Backbone of a mill's vertical axis: it rides on the cross saddle and guides the spindle's slide. Datum: centreline, rear face, lower end; y forward, z up; mm. 300 a year.

- Saddle at y 0: M5 x ±22, 6 mm dowels x 0; z 21.5 and 138.5.
- Two size 15 rails, 194 long, x ±36, seats y 10; M4 z 37, 97, 157.
- Screw axis y 26. Its bearing block, 36 wide, z 144 to 159.8, has its foot at y 8; M4 from behind, x ±12, z 152. Thrust 1,690 N peak.
- End plates: top M4 x ±46, bottom M4 x ±44, 4 mm dowels x ±35; all y 5.
- Cover 113 wide inside: M3 in the flanks, z 51 and 159; posts M3 behind, x ±43, z 161.
- Behind, near the top: terminal block and earth screw.
- Below z 18 it passes between walls that leave only x ±55.

Rails and screw bearing need one common reference, so I cut the rail seats and the bearing's pocket in one set-up, in 6061-T6 milled from 15 mm plate and left bare.

The plate is 10 mm thick at the seats. Strips 1 mm higher along both sides give the rails a shoulder to be pushed against. The pocket is 2 mm deep, and its edge takes the 1,690 N thrust if the block's screws slip. The 8 mm left behind it takes their sunk heads, so that none stands out of the back.

The width is 113 mm, to fill the cover and hold its screws in the flanks. Toward the lower end the plate tapers to 100 mm, which clears the walls.

At 10 to 11 mm the ends are thick enough for M4 threads and 4 mm dowels, so the end plates locate without being set by hand.

The part in CadQuery (millimetres):

```python
"""Z base. The axes run as in the brief, but the brief's datum lies at (0, -120, 287) here."""

import math
import cadquery as cq

PITCH = {3: 0.5, 4: 0.7}
CLEARANCE = {4: 4.5, 5: 5.5}
COUNTERBORE = {4: 8, 5: 10}
LEAD_IN = 0.5

SHEET = 1.5  # covers, bent with an inner radius of one thickness
SHOULDER = 1  # each rail is pushed against a shoulder of this height
DOWEL_D, SMALL_DOWEL_D, SMALL_DOWEL_L = 6, 4, 10  # ISO 2338
DOWEL_FIT = 0.02  # dowel-pin reamers are so much under and over size
REGISTER, REGISTER_PLAY, REGISTER_EAR = 2, 0.05, 6  # pockets and ridges that locate a block
SEAT_PLAY = 0.15  # along a bearing block in its pocket
CAP_NIP = 0.2
RAIL_W = 15
RAIL_PITCH = 60
X_AXIS_Z = 367
X_SADDLE_H = 134
X_LAND_H = 17
HEAD_HALF = 58
Z_BASE_HALF, Z_BASE_REAR, Z_SEAT, Z_BASE_BOTTOM, Z_BASE_TOP = HEAD_HALF - SHEET, -120, -110, 287, 481
Z_HEEL_HALF = 50
Z_HEEL_TOP = 330
Z_RAIL_X = 36
Z_TOP_T = 10
Z_FIXED_AT = 44
Z_FIXED_L = 16
Z_BLOCK_HALF = 18
HEAD_STEP = 442
JUNCTION_SIZE = (30, 16, 14)
JUNCTION_Z = 466
EARTH_TAG_T = 1
LOCK_WASHER_T = 0.5
HEAD_EARTH, HEAD_TAGS = (-38, 460), (-8, 32)  # the turn of each ring terminal under the earth screw, in degrees

Z_RAIL_L = Z_BASE_TOP - Z_BASE_BOTTOM
Z_BASE_MID = (Z_BASE_REAR + Z_SEAT) / 2
LAND_Z = (X_AXIS_Z - (X_SADDLE_H - X_LAND_H) / 2, X_AXIS_Z + (X_SADDLE_H - X_LAND_H) / 2)


def pair(half, y=0):
    return [(-half, y), (half, y)]


def bore(face, points, d, depth):
    """Cylinders that go down from a face."""
    return face.pushPoints(points).circle(d / 2).extrude(-depth)


def dowel_holes(face, points, d, depth, tip=0):
    """Holes reamed for a press fit, with a lead-in; blind ones end in the drill's point."""
    r = (d - DOWEL_FIT) / 2
    tool = (
        cq.Workplane("XZ")
        .polyline([(0, 0), (r + LEAD_IN, 0), (r, -LEAD_IN), (r, -depth), (0, -depth - tip)])
        .close()
        .revolve(360, (0, 0, 0), (0, 1, 0))
        .val()
    )
    return face.pushPoints(points).eachpoint(lambda place: tool.moved(place), useLocalCoordinates=True)


def tap_holes(face, points, m, depth):
    thread = bore(face, points, m, depth)
    return thread.union(bore(face, points, m - PITCH[m], depth + 2 * PITCH[m]))


def tap(face, points, m, length, grip):
    """Blind tapped holes, 1.5 pitches past the tip."""
    return tap_holes(face, points, m, math.ceil(2 * (length - grip + 1.5 * PITCH[m])) / 2)


# The faces that hold the holes, each with its normal outward
front = cq.Workplane(cq.Plane((0, Z_SEAT, 0), (-1, 0, 0), (0, 1, 0)))
rear = cq.Workplane("XZ", origin=(0, Z_BASE_REAR, 0))
top = cq.Workplane("XY", origin=(0, Z_BASE_MID, Z_BASE_TOP))
foot = cq.Workplane(cq.Plane((0, Z_BASE_MID, Z_BASE_BOTTOM), (1, 0, 0), (0, 0, -1)))
flanks = [cq.Workplane(cq.Plane((s * Z_BASE_HALF, Z_BASE_MID, 0), (0, s, 0), (s, 0, 0))) for s in (-1, 1)]

half = [(Z_HEEL_HALF, Z_BASE_BOTTOM), (Z_BASE_HALF, Z_HEEL_TOP), (Z_BASE_HALF, Z_BASE_TOP)]
thickness = Z_SEAT - Z_BASE_REAR
base = (
    cq.Workplane("XZ", origin=(0, Z_SEAT + SHOULDER, 0))
    .polyline(half + [(-x, z) for x, z in reversed(half)])
    .close()
    .extrude(thickness + SHOULDER)
)

# Rail seat between the shoulders, and the rails' tapped holes
rail_seat = front.center(0, Z_BASE_BOTTOM + Z_RAIL_L / 2).rect(2 * Z_RAIL_X + RAIL_W, Z_RAIL_L).extrude(2 * SHOULDER)
base = base.cut(rail_seat)
rail_count = int((Z_RAIL_L - 2 * RAIL_W) // RAIL_PITCH) + 1
rail_z = [Z_BASE_BOTTOM + Z_RAIL_L / 2 + (k - (rail_count - 1) / 2) * RAIL_PITCH for k in range(rail_count)]
base = base.cut(bore(front, [p for z in rail_z for p in pair(Z_RAIL_X, z)], 4, thickness))

# The pocket that the bearing block's foot fits, with ears in its corners for the cutter; it takes the screw's thrust
wide = 2 * Z_BLOCK_HALF + REGISTER_PLAY
long = Z_FIXED_L - CAP_NIP + SEAT_PLAY
register_z = Z_BASE_TOP + Z_TOP_T - Z_FIXED_AT - (Z_FIXED_L + CAP_NIP) / 2
pocket = front.pushPoints([(0, register_z)]).rect(wide, long).extrude(-REGISTER)
ears = (
    front.pushPoints(pair((wide - REGISTER_EAR) / 2, register_z))
    .slot2D(long + REGISTER_EAR, REGISTER_EAR, 90)
    .extrude(-REGISTER)
)
base = base.cut(pocket.union(ears))

# Bearing block screws, with their heads at the rear
block_screws = pair(12, Z_BASE_TOP + Z_TOP_T - Z_FIXED_AT - Z_FIXED_L / 2)
base = base.cut(bore(rear, block_screws, CLEARANCE[4], thickness))
base = base.cut(bore(rear, block_screws, COUNTERBORE[4], thickness - REGISTER - 3.5))

# Screws and dowels that hold the base, with the heads at the front
base_screws = [p for z in LAND_Z for p in pair(22, z)]
base = base.cut(bore(front, base_screws, CLEARANCE[5], thickness))
base = base.cut(bore(front, base_screws, COUNTERBORE[5], thickness - 4.5))
base = base.cut(dowel_holes(rear, [(0, z) for z in LAND_Z], DOWEL_D, thickness))

# Top and foot plates
for face, screw_x in ((top, 46), (foot, 44)):
    base = base.cut(dowel_holes(face, pair(35), SMALL_DOWEL_D, SMALL_DOWEL_L / 2 + 2, 0.3 * SMALL_DOWEL_D))
    base = base.cut(tap(face, pair(screw_x), 4, 12, 4.5))

# Shell screws
for flank in flanks:
    base = base.cut(tap(flank, [(0, 338), (0, 446)], 3, 8, SHEET))

# Junction, earth screw and posts on the rear
base = base.cut(tap(rear, pair(JUNCTION_SIZE[0] / 2 + 6, JUNCTION_Z), 3, 6, 2))
base = base.cut(tap(rear, [HEAD_EARTH], 4, 8, LOCK_WASHER_T + len(HEAD_TAGS) * EARTH_TAG_T))
base = base.cut(tap_holes(rear, pair(43, HEAD_STEP + 6), 3, 7))

result = base
```
